In a mask aligner's lamp housing, a 350 W mercury short-arc lamp hangs upright from an insulating PTFE socket, and this part joins the lamp's upper cap to its supply lead. Heights count upward from the cap's shoulder: the cap is 10 mm across and has an M4 stud 9 mm long; the socket is threaded M12 from 0 to 22 mm, then plain, 13 mm across, up to its rim at 49 mm. The lead comes down that bore with a 4 mm plug, and its contact must start at least 20 mm below the rim, because the lamp is struck with a 30 kV pulse.

It carries 6 A and less than 1 N of lamp, at up to 200 °C. The lamp is unscrewed from below about every 600 hours, and someone must be able to hold this part still from above. We need 40 a year.

The part has to be a conductor, a thread in PTFE and a socket for a plug, all on one axis, so I turn it from brass C360 bar. The M12 thread is 22 mm long and uses the whole of the socket's thread.

Below, the M4 thread is 10.5 mm deep. The 9 mm stud cannot bottom, so the cap's shoulder seats on the end face and passes the current there.

Above the thread stands a 9 mm neck, 4 mm high, with two milled flats 7 mm apart. It leaves 2 mm all round in the 13 mm bore. A 7 mm box spanner is only 8.1 mm across its corners and doesn't pass over the neck, so the key is a 12 mm rod with a slot milled across its end, 7.1 mm wide and 4 mm deep, whose two prongs take the flats. The plug's hole is 4 mm across and 11 mm deep, which leaves about 2.5 mm of solid brass above the tip of the M4 drilling.

The total length of 26 mm puts the plug's mouth 23 mm below the rim. The thinnest section, at the flats, is about 43 mm²: 6 / 43 = 0.14 A/mm².

CAD program (OpenSCAD, mm):

```openscad
// Lamp adapter. z counts from the underside of the lamp housing; the cap's shoulder lies at ADAPTER_Z = 252.

$fn = 96;
eps = 0.01;

ARC_Z = 201;
ADAPTER_Z = ARC_Z + 51;
ADAPTER = 26;
ADAPTER_FLATS = 4;

top = ADAPTER_Z + ADAPTER;

// A blind thread of that depth, upward from z = 0, and the tap drill's run-on beyond it.
module tapped(d, pitch, depth) {
    core = (d - pitch) / 2;
    core_end = depth + 1.5 * pitch;
    rotate_extrude()
        polygon([
            [0, -eps], [d / 2, -eps], [d / 2, depth],
            [core, depth], [core, core_end], [0, core_end + 0.6 * core]
        ]);
}

module adapter() {
    difference() {
        // M12
        translate([0, 0, ADAPTER_Z])
            rotate_extrude()
                polygon([
                    [0, 0], [6, 0], [6, ADAPTER - ADAPTER_FLATS],
                    [4.5, ADAPTER - ADAPTER_FLATS], [4.5, ADAPTER], [0, ADAPTER]
                ]);

        // flats for a slotted key
        for (a = [0, 180])
            rotate([0, 0, a])
                translate([3.5, -6, top - ADAPTER_FLATS + 0.5])
                    cube([2.5, 12, ADAPTER_FLATS - 0.5 + eps]);

        translate([0, 0, ADAPTER_Z])
            tapped(4, 0.7, 10.5);

        // for a 4 mm plug
        translate([0, 0, top - 11])
            cylinder(d = 4, h = 11 + eps);
    }
}

adapter();
```
